A rope drum's 15 mm shaft runs in a bought self-aligning flange bearing, and this part holds that bearing on the end of a welded sheet enclosure. With the shaft's axis as datum, the enclosure reaches 41 mm to front and rear, 59 mm up and 45 mm down to the floor. The bearing's M6 × 12 screws sit 26.5 mm above and below the axis, through a 6.5 mm foot. A 20 mm spacer on the shaft passes through the part. A roller's pin is held by an M6 screw 46 mm above. The drum's flange, 37.5 mm in radius, turns 2 mm inside the part's inner face. The ropes pull down with about 650 N here. Yearly need: 300.

The bearing's screws decide this part. There is no room for nuts inside, because the drum's flange turns 2 mm away, so the plate itself is tapped. In 5 mm S235 an M6 thread has five turns. The 12 mm screw enters by 5.5 mm and stands 0.5 mm proud, which leaves 1.5 mm to the flange.

The outline is 82 × 104 mm, flush with the enclosure, so that its edges can be welded all round. The 24 mm hole gives the spacer 2 mm all round. It needn't be accurate, since the bearing aligns itself and the two screws place it. A laser-cut plate is therefore enough, with no boring after welding.

The 6.6 mm hole above takes the roller pin's screw. The two bearing holes are drilled and tapped in a jig, and the plate is powder-coated after welding with its seat masked.

CAD program (build123d, mm):

```python
"""Winch cheek, drawn lying flat, with the shaft's axis on the z axis and the inner face on z = 0.

As fitted, x points to the rear, y up, and z outward, away from the drum.
"""

from build123d import *

UP = (0, 0, 1)
REAR = (1, 0, 0)
FAR = (0, 1, 0)
SIDES = (-1, 1)  # below and above the shaft's axis
HANGING = (Align.CENTER, Align.CENTER, Align.MAX)
CLEAR = {3: 3.4, 4: 4.5, 6: 6.6, 8: 9, 12: 13}  # clearance holes
LOWER_RAIL_TOP = 777
FLOOR = LOWER_RAIL_TOP
DRUM_Z = 822
KEEPER_RISE = 46
BAY_W = 82
BAY_TOP = 881
WINCH_CHEEK_T = 5
BAY_HOLE = 24
BEARING_BOLTS = 53


def at(x, y, z, way=UP, across=None):
    """Puts a piece's origin at x, y, z, its z along way and its x along across."""
    return Plane((x, y, z), x_dir=across or (REAR if abs(way[0]) < 0.5 else FAR), z_dir=way).location


def drill(d, depth, *places):
    """Holes that go in from each place, against its z."""
    with Locations(*places):
        Cylinder(d / 2, depth, align=HANGING, mode=Mode.SUBTRACT)


BAY_FOOT, BAY_ROOF = FLOOR - DRUM_Z, BAY_TOP - DRUM_Z
HOOD_SECTION = [(BAY_W / 2, BAY_ROOF), (-BAY_W / 2, BAY_ROOF), (-BAY_W / 2, BAY_FOOT)]


def bay_end():
    with BuildSketch(mode=Mode.PRIVATE) as end:
        Polygon(*HOOD_SECTION, (BAY_W / 2, BAY_FOOT), align=None)
        Circle(BAY_HOLE / 2, mode=Mode.SUBTRACT)
        with Locations((0, KEEPER_RISE)):
            Circle(CLEAR[6] / 2, mode=Mode.SUBTRACT)
    return end.sketch


with BuildPart() as cheek:
    extrude(bay_end(), WINCH_CHEEK_T)
    drill(6, WINCH_CHEEK_T, *[at(0, s * BEARING_BOLTS / 2, WINCH_CHEEK_T) for s in SIDES])

result = cheek.part
```
